The middle piece of a 400 W servo motor's housing, 50,000 a year, holds a stator ring 55.09 mm outside and 53 mm long, starting 11.5 mm behind the piece's front face, against 3.82 N m, and passes some 60 W on to the front bracket and to air of 40 °C in splashed, dusty machines. It spans 79 mm between two brackets with 54.98 mm spigots, 3.5 mm long, drawn together by M3 screws at (±26, ±16) from the axis; within a 60 mm square it leaves a straight way from behind for M5 cap screws with 8.5 mm heads at (±24.75, ±24.75). On its +Y side a cable cap, 27.2 mm wide, seats from 61 to 78.7 mm behind the front face, with M2.5 screws, whose thread-lock coat also seals, at x = ±10.6, 72 mm back, and a 9 x 5 mm collar for the cores, centred 73.7 mm back.

Everything that runs the full length suits an extrusion: the square, the four corner channels for the M5 heads, and the 3.4 mm ways for the M3 screws. 6063-T6 extrudes well and conducts heat.

The bore is turned to 55 mm, 0.09 mm under the stator, so the frame is shrunk on and heat crosses a tight joint. A ledge 0.4 mm high stops the ring at 11.5 mm.

The wall is 2.5 mm at the flats. The channel walls stand 20 mm from the axis, and a sharp root there would leave 28.3 - 27.5 = 0.8 mm; the R4 root leaves 2.4 mm.

A seat 34 mm wide is milled 0.2 mm deep, so that the cap's seal meets a flat face. The slot for the collar goes through it, behind the stator. At the cap screws the wall is 4.4 mm thick, enough for M2.5 threads. Their holes go through to the bore outside the cap's seal, so the coat on the screws has to seal them. Paint covers the outside; bore, end faces and threads stay bare.

CAD program (OpenSCAD, mm):

```openscad
// Frame, drawn from its front face, with Z to the rear. Names that end in _AT count from the motor's flange face, which lies FRAME_AT in front of that.

$fn = 96;
eps = 0.01;

SIDE = 60;
CHANNEL = 20;  // from the axis to the walls of the corner channels, which take the heads of the M5 mounting screws
CHANNEL_R = 4;
EDGE = 1.5;
BORE = 55;
// in the bore, on which the stator stops
LEDGE_HIGH = 0.4;
LEDGE_LAND = 1;
LEDGE_RAMP = 2.5;
FRAME_AT = 11.5;
FRAME_LENGTH = 79;
REAR_AT = FRAME_AT + FRAME_LENGTH;
LEAD_IN = 0.4;
TIES = [for (sx = [1, -1], sy = [1, -1]) [sx * 26, sy * 16]];
TIE_HOLE = 3.4;
M25 = 2.5;
STACK_AT = 23;
POWER_AT = REAR_AT - 7;
POWER_SCREW_X = 10.6;
// milled on the frame
CAP_SEAT_AT = 72.2;
CAP_SEAT_WIDE = 34;
CAP_SEAT_DEEP = 0.2;
CAP_SEAT_R = 3;
// the way of the power lead's cores through the frame
SLOT_AT = POWER_AT + 1.7;
SLOT_LONG = 9;
SLOT_WIDE = 5;
SLOT_CORNER = 1.8;


module chamfered_rectangle(x, y, c) {
    hull() {
        square([x - 2 * c, y], center = true);
        square([x, y - 2 * c], center = true);
    }
}

module rounded_rectangle(x, y, r) {
    offset(r = r) square([x - 2 * r, y - 2 * r], center = true);
}

// The square body with its four corner channels.
module body_section() {
    offset(r = -CHANNEL_R) offset(delta = CHANNEL_R) {
        chamfered_rectangle(SIDE, 2 * CHANNEL, EDGE);
        chamfered_rectangle(2 * CHANNEL, SIDE, EDGE);
    }
}

// Radius and height of the ledge's corners in the frame's bore, from the front toward the stator.
function frame_ledge() =
    let (r = BORE / 2, z = STACK_AT - FRAME_AT, land = z - LEDGE_HIGH - LEDGE_LAND)
    [[r, land - LEDGE_RAMP], [r - LEDGE_HIGH, land], [r - LEDGE_HIGH, z - LEDGE_HIGH], [r, z]];

module bore() {
    r = BORE / 2;
    rotate_extrude($fn = 192)
        polygon(concat(
            [[0, -eps], [r + LEAD_IN, -eps], [r + LEAD_IN, 0], [r, LEAD_IN]],
            frame_ledge(),
            [[r, FRAME_LENGTH - LEAD_IN], [r + LEAD_IN, FRAME_LENGTH],
             [r + LEAD_IN, FRAME_LENGTH + eps], [0, FRAME_LENGTH + eps]]
        ));
}

// Cuts a profile, drawn in X and Z, into the +Y side of the body.
module cut_side(depth) {
    translate([0, SIDE / 2 + eps, 0])
        rotate([90, 0, 0])
            linear_extrude(depth + eps) children();
}


difference() {
    linear_extrude(FRAME_LENGTH) body_section();
    bore();
    for (p = TIES)
        translate([p[0], p[1], -eps]) cylinder(d = TIE_HOLE, h = FRAME_LENGTH + 2 * eps);

    // under the power cap: its seat, the slot for the cores, and its two screws
    cut_side(CAP_SEAT_DEEP)
        translate([0, CAP_SEAT_AT - FRAME_AT + FRAME_LENGTH / 2])
            rounded_rectangle(CAP_SEAT_WIDE, FRAME_LENGTH, CAP_SEAT_R);
    cut_side(8) {
        translate([0, SLOT_AT - FRAME_AT])
            rounded_rectangle(SLOT_LONG, SLOT_WIDE, SLOT_CORNER);
        for (x = [POWER_SCREW_X, -POWER_SCREW_X])
            translate([x, POWER_AT - FRAME_AT]) circle(d = M25);
    }
}
```
